Two of these stand in each drone, 200 a year, one at each side where a 15 kg battery pack hangs outside the frame. The piece ties together two horizontal plates with inner faces 70 mm apart and the two cheeks of a battery holder, 179 mm apart inside; from its centre, x along the aircraft, M5 screws come through both plates at x ±70 mm, more come through the upper plate at x ±30 for the battery's socket, and others through each cheek 24 mm above and below the middle. The pack's centre lies 82 mm further out, and a hard landing triples its weight.

All the neighbours meet this piece at its four edges, so a plain bar 179 × 70 × 16 mm of 6061 does the job. It is sawn from flat bar, and its edges are drilled and tapped in a jig. A folded sheet part would need nuts at every screw.

In a hard landing the pack pulls with 3 × 147 = 441 N at 82 mm, or 36 N m. Each cheek takes half of it through two screws 48 mm apart: about 390 N a screw with its share of the weight, little for an M5. The 16 mm thickness gives the threads 5.5 mm of metal on each side.

The middle carries almost nothing, so a window of 120 × 34 mm takes out about 174 g. It leaves 18 mm above and below, enough for the socket's 15 mm deep holes.

Near the corners, holes from two edges approach each other. Those from the cheeks are therefore only 13.5 mm deep, and pass the upright ones with over 2 mm between them.

CAD program (build123d, mm):

```python
"""Bulkhead."""

from build123d import *

FRAME_GAP = 70
HOLDER_W = 179
BULKHEAD_T = 16
BULKHEAD_SCREW_X = 70
BULKHEAD_SCREW_Z = 24
BULKHEAD_WINDOW = (120, 34, 8)
DOCK_SCREW_X = 30


def turned(profile, along_x=False):
    """The half section of a turned piece from (radius, place on the axis) pairs."""
    with BuildSketch(Plane.XZ) as half:
        with BuildLine():
            Polyline(*[(z, r) if along_x else (r, z) for r, z in profile], close=True)
        make_face()
    return half.sketch


def drilled(at, axis, diameter, depth):
    """The room of a blind hole with the drill's point, to be subtracted."""
    with BuildPart() as hole:
        revolve(turned([(0, 0), (diameter / 2, 0), (diameter / 2, depth), (0, depth + 0.18 * diameter)]), Axis.Z)
    return Plane(at, z_dir=axis).location * hole.part


with BuildPart() as wall:
    with BuildSketch(Plane.XZ):
        Rectangle(HOLDER_W, FRAME_GAP)
        RectangleRounded(*BULKHEAD_WINDOW, mode=Mode.SUBTRACT)
    extrude(amount=BULKHEAD_T / 2, both=True)
    for side in (1, -1):
        for x in (BULKHEAD_SCREW_X, -BULKHEAD_SCREW_X):
            add(drilled((x, 0, side * FRAME_GAP / 2), (0, 0, -side), 5, 15), mode=Mode.SUBTRACT)
        for z in (BULKHEAD_SCREW_Z, -BULKHEAD_SCREW_Z):
            add(drilled((side * HOLDER_W / 2, 0, z), (-side, 0, 0), 5, 13.5), mode=Mode.SUBTRACT)
        add(drilled((side * DOCK_SCREW_X, 0, FRAME_GAP / 2), (0, 0, -1), 5, 15), mode=Mode.SUBTRACT)

result = wall.part
```
